A fork frame slides sideways on a forklift's carriage, pushed by one cylinder. This piece takes the cylinder's push into the frame.

- Datum: the centre line of the frame's two beams, midway between them.
- Beams: box sections, one above and one below, with facing sides at ±194 mm. Each offers a flat 40 mm wide, centred on the line; the corners beyond it are round.
- Cylinder lug: 20 mm thick and 180 mm tall. It butts against this piece's side, centred 85 mm behind the line.
- Push: up to 62 kN one way along the beams and 48 kN the other, if the frame is blocked and the oil reaches 200 bar.
- Room: fork carriers pass 57 mm ahead of the line.
- 100 a year.

The push acts 85 mm behind the beams, so it twists this piece as well as bending it. The twist decides the thickness.

The ends can be no wider than the beams' 40 mm flats. Each end takes half the twist, 62 kN x 85 / 2 = 2.6 kN·m. At 50 mm thick, the 40 x 50 mm neck sees about 150 MPa in shear, plus 15 MPa direct. Bending along the beams adds up to about 170 MPa at the ends. Combined, the worst point sees about 300 MPa, and S355 of this thickness yields at about 335 MPa. That is enough for a stall, but the necks are the weak sections.

Between the necks the rib widens rearward to 130 mm, and its rear edge passes 15 mm behind the lug. The lug's whole root then has steel behind it. The inner corners have a 20 mm radius, because a sharp notch there would sit right beside the necks.

It is flame cut from 50 mm plate and welded in. No face needs machining.

CAD program (OpenSCAD, mm):

```openscad
// Shift rib. It reaches back past the end of the carriage bars, and takes the push of the sideshift cylinder.
//
// x runs forward, and the beams' centre line lies at x = 2400. y runs up from midway between the beams, and z along them.

$fn = 96;

FRAME_REAR = 2360;
SHIFT_X = 2315;
BEAM = [80, 120, 10];
BEAM_Z = 254;
RIB_T = 50;
BEAM_X = FRAME_REAR + BEAM[0] / 2;
BEAM_FLAT = BEAM[0] - 4 * BEAM[2];
BETWEEN_BEAMS = BEAM_Z - BEAM[1] / 2;

// A closed outline from its half at +y.
function mirrored(half) = [
    each half,
    for (i = [len(half) - 1 : -1 : 0]) [half[i][0], -half[i][1], half[i][2]]
];

function xy(p) = [p[0], p[1]];
function unit(v) = v / norm(v);

// The arc of radius r that rounds corner p, between its neighbours a and b.
function rounded(a, p, b, r) =
    let (
        u = unit(a - p),
        v = unit(b - p),
        w = unit(u + v),
        half_angle = acos(u * v) / 2,
        centre = p + w * r / sin(half_angle),
        middle = atan2(-w[1], -w[0]),
        reach = -sign(cross(u, v)) * (90 - half_angle),
        n = ceil(abs(reach) * 2 * $fn / 360)
    )
    [for (i = [0 : n])
        let (angle = middle + reach * (2 * i / n - 1))
        centre + r * [cos(angle), sin(angle)]];

// A polygon; the third number of a point is the radius of that corner.
module outline(points) {
    n = len(points);
    polygon([
        for (i = [0 : n - 1])
            let (p = points[i])
            each p[2] > 0
                ? rounded(xy(points[(i + n - 1) % n]), xy(p), xy(points[(i + 1) % n]), p[2])
                : [xy(p)]
    ]);
}

rear = BEAM_X - BEAM_FLAT / 2;

linear_extrude(height = RIB_T)
    outline(mirrored([
        [rear + BEAM_FLAT, BETWEEN_BEAMS, 0],
        [rear, BETWEEN_BEAMS, 0],
        [rear, 150, 20],
        [SHIFT_X - 25, 105, 20]
    ]));
```
